On the vertical slides of a spring coiler, a tool 20 mm thick lies in a 40 mm wide pocket of a 76 mm wide holder, and this part holds it down on the pocket's floor. From a datum on the pocket's centre line, 25 mm behind its mouth and level with the lands beside it, the tool's face lies 0.5 mm down and has a recess 14 mm wide, 60 mm long and 1.5 mm deep; the holder has M8 threads 29 mm to each side, 12 mm forward and back, and other screw heads can stand from 24.5 mm back. Once released, the tool must slide 48 mm without dropping out, and in work 5.5 kN on its blade (an estimate still to be tested), 103.5 mm before the mouth, levers it up with 5.5 × 103.5/25 = 23 kN at the datum; yearly need is 80.

What counts here is 23 kN of lift in the middle of a plate that can be held only at its sides. The clamp is milled from heat-treated 42CrMo4 flat bar and blackened.

It rests on the lands, 0.5 mm above the tool, so all the force goes through an M12 set screw in its centre. The screw's tip stands in the tool's recess: 60 − 12 = 48 mm of sliding, with a stop at each end.

The plate is 16 mm thick. Between screws 58 mm apart, 23 kN bends it with 23 000 × 58/4 = 334 N m, and the section beside the M12 thread has (44 − 12) × 16²/6 = 1365 mm³. That gives 244 N/mm², at which mild steel S235 would yield.

At 44 mm long it ends 2.5 mm before the neighbouring screw heads. Its own four M8 heads are sunk.

The part in CadQuery (millimetres):

```python
"""Tool clamp. The datum is at (0, 150, 0): Y runs back, with the pocket's mouth at Y = 125, and Z up from the lands."""

import cadquery as cq


def grid(us, vs):
    return [(u, v) for u in us for v in vs]


def both(size, about=0):
    return (about - size, about + size)


CLEAR = {4: 4.5, 5: 5.5, 6: 6.6, 8: 9, 10: 11, 12: 13.5, 16: 17.5, 20: 22}
SINK = {4: 8, 5: 10, 6: 11, 8: 15, 10: 18, 12: 20, 16: 26, 20: 33}
RAM_HALF = 38
HOLDER_SCREW_X = both(29)
TOOL_CLAMP_Y = 150
TOOL_CLAMP_L = 44
TOOL_CLAMP_T = 16
TOOL_SCREWS = grid(HOLDER_SCREW_X, both(12, TOOL_CLAMP_Y))
TOOL_SET_SCREW = 12


def sunk(size):
    return size + 0.5


clamp = (
    cq.Workplane("XY", origin=(0, TOOL_CLAMP_Y, 0))
    .box(2 * RAM_HALF, TOOL_CLAMP_L, TOOL_CLAMP_T, centered=(True, True, False))
    .edges("|Z")
    .chamfer(2)
    .faces(">Z")
    .workplane(origin=(0, 0, TOOL_CLAMP_T))
    .pushPoints(TOOL_SCREWS)
    .cboreHole(CLEAR[8], SINK[8], sunk(8))
    .faces(">Z")
    .workplane(origin=(0, TOOL_CLAMP_Y, TOOL_CLAMP_T))
    .hole(TOOL_SET_SCREW)
)

result = clamp
```
